Design the captive nut that pulls a valve's pipe end against a male 1/4 face seal fitting with a 9/16-18 UNF thread, squeezing a metal gasket between them by 1/8 turn past finger-tight. Measured from the pipe end's sealing crest, the nut's mouth lies 12.7 mm ahead; it pulls on a 12.65 mm collar whose back is 4.8 mm behind, where the tube is 8.9 mm thick; and the valve's block stands 21.6 mm behind, where the nut must retract far enough to bare the crest. The panel is 11.4 mm below the axis, fitters use a 3/4 inch spanner, helium must be able to reach the gasket for leak tests, and 10,000 are made a year.

The spanner fixes 19.05 mm across flats. The corners then reach 11.0 mm from the axis, so the nut turns 0.4 mm above the panel.

A back wall of 3.1 mm makes the nut 20.6 mm long. Drawn back to the block, its mouth sits 1 mm behind the crest, so the gasket can be changed. The 9.1 mm back bore runs on the 8.9 mm tube and centres the nut, and the 12.9 mm bore clears the collar.

Two 1.6 mm cross holes, 8.1 mm from the back, open beside the gasket. They are countersunk so that no burr is left on the flats.

I turn and tap it from 316 hexagon bar, with chamfered corners at both ends. Stainless threads gall on each other, so the inside is silver plated.

The model, in FreeCAD:

```python
"""Female nut, from its back, which lies 7.9 mm behind the pipe end's sealing crest; +Z points to the mouth."""

import math
import FreeCAD as App
import Part
from FreeCAD import Vector

EDGE = 0.3  # broken edges
LEAK_D = 1.6  # leak test holes
HEAD_L = 4.8
NUT_AF, NUT_L, NUT_BACK_BORE, NUT_MOUTH_D, MOUTH_TO_BEAD = 19.05, 20.6, 9.1, 15.2, 12.7
NUT_ROUND_D, NUT_ROUND_L, NUT_CONE = 18.4, 3.1, 30
NUT_THREAD_D = 14.29
NUT_DRILL = 12.9
NUT_THREAD_L = 10.5
NUT_LEAK_AT = 8.1
NUT_LEAK_SINK = 2.6
NUT_WALL = NUT_L - MOUTH_TO_BEAD - HEAD_L


def half_section(*corners):
    """Half the section of a turned piece, from (diameter, height) pairs."""
    points = [Vector(d / 2, 0, z) for d, z in corners]
    return Part.Face(Part.makePolygon(points + points[:1]))


def rise(d, angle):
    """Height of a cone that widens by d, at this angle to the face."""
    return d / 2 * math.tan(math.radians(angle))


over = 2 * NUT_AF
cone = rise(over - NUT_ROUND_D, NUT_CONE)

corner_r = NUT_AF / 2 / math.cos(math.radians(30))
corners = [Vector(corner_r * math.cos(math.radians(a)), corner_r * math.sin(math.radians(a)), 0)
           for a in range(0, 360, 60)]
hexagon = Part.Face(Part.makePolygon(corners + corners[:1])).extrude(Vector(0, 0, NUT_L))

turned = half_section(
    # round collar and turned corners
    (NUT_BACK_BORE + 2 * EDGE, 0), (NUT_ROUND_D - 2 * EDGE, 0), (NUT_ROUND_D, EDGE),
    (NUT_ROUND_D, NUT_ROUND_L), (over, NUT_ROUND_L + cone),
    (over, NUT_L - cone), (NUT_ROUND_D, NUT_L),
    # mouth, thread, drill and back bore
    (NUT_MOUTH_D, NUT_L), (NUT_THREAD_D, NUT_L - rise(NUT_MOUTH_D - NUT_THREAD_D, 45)),
    (NUT_THREAD_D, NUT_L - NUT_THREAD_L), (NUT_DRILL, NUT_L - NUT_THREAD_L),
    (NUT_DRILL, NUT_WALL), (NUT_BACK_BORE + 2 * EDGE, NUT_WALL),
    (NUT_BACK_BORE, NUT_WALL - EDGE), (NUT_BACK_BORE, EDGE),
).revolve(Vector(0, 0, 0), Vector(0, 0, 1), 360)
nut = hexagon.common(turned)

for side in (-1, 1):
    at = Vector(0, side * NUT_AF / 2, NUT_LEAK_AT)
    inward = Vector(0, -side, 0)
    nut = nut.cut(Part.makeCylinder(LEAK_D / 2, NUT_AF / 2, at, inward))
    nut = nut.cut(Part.makeCone(NUT_LEAK_SINK / 2, 0, NUT_LEAK_SINK / 2, at, inward))

result = nut
Part.show(result)
```
